Between the heated chamber of an orbital shaker and the machinery bay below lies a deck, from which the drive hangs. Datum: its top face; x from the cabinet's middle, to the right seen from behind, y from its rear face.

- Cabinet sides: inner faces at x ±308.5.
- Bearing housing, below: three sleeves, 67 mm across here, pass up at (0, 272) and (±77.9, 407). M8 fixings at (±35, 462) and (±95, 307).
- Motor bracket, below: M8 at (±70, 534).
- Insulation board: lies flat on top, so nuts can be reached only from below.
- Leads rise behind the deck: keep y below 40 free.
- Door switch and plugs: keep x 202 to 238 free from y 575 forward.
- At 400 rpm the drive rocks the deck with 38 N m, 576,000 times a day.
- Yearly number: 400.

The load that matters is the rocking, because it never stops. Between the two side walls, half of the 38 N m bends the plate on each side of the drive. Through the holes about 465 mm of width is left, so 19,000 / (465 × 4² / 6) = 15 MPa, without counting the front and rear flanges. That is low enough for steel with welds in it.

The deck is 4 mm S235, laser-cut and folded to a pan of 617 × 548 mm, then welded into the cabinet and powder coated. Its 30 mm flanges turn down, which leaves the top flat for the insulation and gives the sides faces to weld to.

The sleeves pass through 76 mm holes with about 4.5 mm all round, so the housing can be lifted in from below. Six 8.2 mm holes take M8 weld studs with their heads on top, and every nut goes on from underneath.

The rear edge stands at y 42, clear of the leads. A notch 40 mm wide and 16 mm deep in the front edge makes room for the switch's plugs.

The model, in OpenSCAD:

```openscad
// Deck. x and y are the brief's; z counts from the floor under the cabinet, so the top face lies at z = 254.

$fn = 96;

eps = 0.01;
SIDES = [-1, 1];
HALF = 310;
DEPTH = 620;
T = 1.5;
PLATE = 4;
PAN_H = 30;
DECK_TOP = 254;
DECK_Y = [42, 590];
DOOR_SWITCH = [220, DEPTH, 240];
DRIVE_Y = 362;
CRANK_R = 90;
CRANKS = [for (a = [0, 120, 240]) [CRANK_R * sin(a), -CRANK_R * cos(a)]];  // the first is driven
STUDS = [for (p = [[35, 100], [95, -55]], s = SIDES) [s * p[0], p[1]]];
SLEEVE_HOLE = 76;
CENTRES = 262;
MOTOR_Y = DRIVE_Y - CRANK_R + CENTRES;
BRACKET_STUD = 70;

DECK_STUDS = concat(
    [for (p = STUDS) [p[0], DRIVE_Y + p[1]]],
    [for (s = SIDES) [s * BRACKET_STUD, MOTOR_Y]]
);

// A box between two values on each axis.
module block(x, y, z) {
    translate([x[0], y[0], z[0]])
        cube([x[1] - x[0], y[1] - y[0], z[1] - z[0]]);
}

// Holes that reach to both sides of their points.
module holes(d, points, reach = 12) {
    for (p = points)
        translate(p)
            cylinder(d = d, h = 2 * reach, center = true);
}

// A rounded rectangle that hangs from y = 0.
module rounded(width, height, r) {
    offset(r = r) offset(delta = -r)
        translate([-width / 2, -height])
            square([width, height]);
}

// A bent sheet with its web on top and a flange down each side. The inside radius is t.
module bent(width, height, t, span) {
    linear_extrude(height = span, center = true)
        difference() {
            rounded(width, 2 * height, 2 * t);
            translate([0, -t])
                rounded(width - 2 * t, 2 * height, t);
            translate([-width, -3 * height])
                square([2 * width, 2 * height]);
        }
}

// A pan that hangs from z = 0, with open corners.
module tray(length, width, height, t) {
    rotate([90, 0, 0])
        bent(length, height, t, width - 4 * t);
    rotate([90, 0, 90])
        bent(width, height, t, length - 4 * t);
}

difference() {
    translate([0, (DECK_Y[0] + DECK_Y[1]) / 2, DECK_TOP])
        tray(2 * (HALF - T), DECK_Y[1] - DECK_Y[0], PAN_H, PLATE);
    translate([0, DRIVE_Y, DECK_TOP])
        holes(SLEEVE_HOLE, CRANKS);
    block([DOOR_SWITCH[0] - 20, DOOR_SWITCH[0] + 20], [DECK_Y[1] - 16, DEPTH],
          [DECK_TOP - PAN_H - eps, DECK_TOP + eps]);  // room for the door switch's plugs
    translate([0, 0, DECK_TOP])
        holes(8.2, DECK_STUDS);
}
```
